A robot has a pressure-sensitive safety edge around its nose and another around its tail. Each edge needs a firm, smooth backing on the chassis rim. Angles are from the middle of the nose, heights from the floor.

- Rim: steel, 3 thick, outside radius 526, from 30 to 72 high. It has M3 threads at 0, ±25 and ±44 degrees, 48 high.
- Safety edge: bought, self-adhesive, 14 high, centred at 48. It spans ±47.5 degrees, with end caps 16 across.
- Its lead, 6 thick, goes inward at 4 degrees through an 8 mm hole in the rim.
- Overall, backing and edge may stand out 20 from the rim; the edge takes 12, its end caps 12.5.
- Bumps at walking pace; 2,000 a year.

The adhesive needs an unbroken curved face, and the edge has to press against something that does not give. A strip of 3 mm aluminium, laser cut and rolled to the rim's radius of 526, lies flat against the steel and is backed by it everywhere.

It is 20 high, 3 more than the edge above and below, and 2 more than the end caps. It spans 97 degrees. The extra degree at each end carries the outer half of the cap, which takes 0.9 degree.

Five M3 screws fix the strip before the edge is stuck over them. Their heads lie in countersinks 1.75 deep in the 3 mm sheet, so they leave no bump under the adhesive. An 8 mm hole at 4 degrees continues the rim's own hole for the lead. Strip and edge together stand out 15, and 15.5 at the end caps.

CAD program (OpenSCAD, mm):

```openscad
// Bumper carrier.

$fn = 96;

CLEAR_3 = 3.4;  // ISO 273 medium
RIM_R = 526;
BUMPER_Z = 48;
BUMPER_ANGLE = 47.5;
CARRIER_T = 3;
CARRIER_H = 20;

CARRIER_SCREWS = [-44, -25, 0, 25, 44];
EDGE_LEAD = 4;
EDGE_LEAD_D = 8;
COUNTERSINK = 6.9;
eps = 0.3;

// Places a tool on the outer face at this angle from the nose, with its z pointing inward.
module facing(angle, radius)
    rotate([0, 0, angle])
        translate([0, -radius, BUMPER_Z])
            rotate([-90, 0, 0])
                children();

// A drilled hole, from its mouth.
module plain(d, depth)
    translate([0, 0, -eps])
        cylinder(d = d, h = depth + 2 * eps);

module countersunk(d, depth, countersink)
    rotate_extrude()
        polygon([
            [0, -eps],
            [countersink / 2 + eps, -eps],
            [d / 2, (countersink - d) / 2],
            [d / 2, depth + eps],
            [0, depth + eps]
        ]);

// The bent strip, centred on the nose.
module strip()
    rotate([0, 0, -90 - BUMPER_ANGLE - 1])
        rotate_extrude(angle = 2 * BUMPER_ANGLE + 2, $fn = 720)
            translate([RIM_R, BUMPER_Z - CARRIER_H / 2])
                square([CARRIER_T, CARRIER_H]);

module carrier()
    difference() {
        strip();
        facing(EDGE_LEAD, RIM_R + CARRIER_T)
            plain(EDGE_LEAD_D, CARRIER_T);
        for (angle = CARRIER_SCREWS)
            facing(angle, RIM_R + CARRIER_T)
                countersunk(CLEAR_3, CARRIER_T, COUNTERSINK);
    }

carrier();
```
